We need a bracket that carries a robot's hand from one end of its wrist shaft. Datum: the wrist axis and the forearm's mid-plane. The forearm's nose has a 36 mm radius, and its near face is 28 mm from the mid-plane. The shaft ends there in a 24 mm flange whose face lies 35.5 mm out, with four M3 threads on a 17 mm circle. The tool mount bolts to a flat face 55 mm ahead of the axis, by M4 screws 14 mm either side of the mid-plane, 6 mm below and 18 mm above the axis, with two 3 mm dowels on the mid-plane at the same heights. A cheek for the shaft's far end bolts on 34 mm out on the other side, by two M4 screws 49.5 mm ahead and 20 mm above and below. Torque peaks at 5 N m; the loaded hand weighs about 2 kg. 20 a year, used indoors.

The hand needs support at both ends of the shaft, but a one-piece fork couldn't pass over a shaft that is already in the forearm. So this piece is an L: the near cheek and the bridge. The far cheek closes it afterwards.

I mill it from 6061, which keeps the flange's seat square to the tool mount's face. The cheek is 5.5 mm thick and 55 mm high, with its inner face 34 mm out, 6 mm clear of the forearm. A recess 24 mm across and 1.5 mm deep centres it on the shaft's flange, so the screws needn't locate it. At 5 N m each of the four M3 screws has to pass on 5 / 0.0085 / 4 = 147 N.

The bridge is 11 mm thick. That gives the M4 threads from the front their full length, takes the two in its end, and still leaves 8 mm to the nose.

The model, in CadQuery:

```python
"""Wrist bracket, drawn in side view: x to the rear, y up, z along the wrist axis from the mid-plane toward the near side."""

import math
import cadquery as cq

PITCH = {2.5: 0.45, 3: 0.5, 4: 0.7, 5: 0.8, 6: 1.0}
CORE = {2.5: 2.05, 3: 2.5, 4: 3.3, 5: 4.2, 6: 5.0}
CLEAR = {2.5: 2.9, 3: 3.4, 4: 4.5, 5: 5.5, 6: 6.6}
DRILL_POINT = 140
LEAD_IN = 0.5
PRESS = 0.02


def corners(x, y, centre=(0, 0)):
    return [(centre[0] + i * x, centre[1] + j * y) for i in (-1, 1) for j in (-1, 1)]


FORK_IN, FORK_T, FORK_R, FORK_END, BRIDGE_T = 34, 5.5, 27.5, -55, 11
FORK_PILOT = 1.5
WRIST_FLANGE_D, WRIST_SCREWS_D = 24, 17
FORK_SCREWS = [(FORK_END + BRIDGE_T / 2, y) for y in (-20, 20)]
TOOL_SCREWS, TOOL_DOWELS = corners(14, 12, (0, 6)), [(0, -6), (0, 18)]


def revolved(points):
    return cq.Workplane("XZ").polyline(points).close().revolve(360, (0, 0), (0, 1))


def tapped(m, depth):
    """A blind thread going up from the origin, with its tap hole three pitches deeper."""
    r, end = CORE[m] / 2, depth + 3 * PITCH[m]
    tip = end + r / math.tan(math.radians(DRILL_POINT / 2))
    return revolved([(0, 0), (m / 2, 0), (m / 2, depth), (r, depth), (r, end), (0, tip)])


def bored(d, depth):
    """A seat going up from the origin, with its lead-in."""
    return revolved([(0, 0), (d / 2 + LEAD_IN, 0), (d / 2, LEAD_IN), (d / 2, depth), (0, depth)])


cheek = (
    cq.Workplane("XY", origin=(0, 0, FORK_IN))
    .moveTo(FORK_END, -FORK_R)
    .lineTo(0, -FORK_R)
    .threePointArc((FORK_R, 0), (0, FORK_R))
    .lineTo(FORK_END, FORK_R)
    .close()
    .extrude(FORK_T)
    .faces(">Z")
    .edges()
    .chamfer(LEAD_IN)
)
bridge = cq.Workplane("XY").box(BRIDGE_T, 2 * FORK_R, 2 * FORK_IN).translate((FORK_END + BRIDGE_T / 2, 0, 0))

part = cheek.union(bridge).cut(bored(WRIST_FLANGE_D, FORK_PILOT).translate((0, 0, FORK_IN)))
for x, y in FORK_SCREWS:
    part = part.cut(tapped(4, 8).translate((x, y, -FORK_IN)))

top = cq.Workplane("XY", origin=(0, 0, FORK_IN + FORK_T))
front = cq.Workplane("ZY", origin=(FORK_END, 0, 0))
result = (
    part.copyWorkplane(top)
    .polarArray(WRIST_SCREWS_D / 2, 0, 360, 4)
    .hole(CLEAR[3], FORK_T)
    .copyWorkplane(front)
    .pushPoints(TOOL_SCREWS)
    .hole(4, BRIDGE_T)
    .copyWorkplane(front)
    .pushPoints(TOOL_DOWELS)
    .hole(3 - PRESS, BRIDGE_T)
)
```
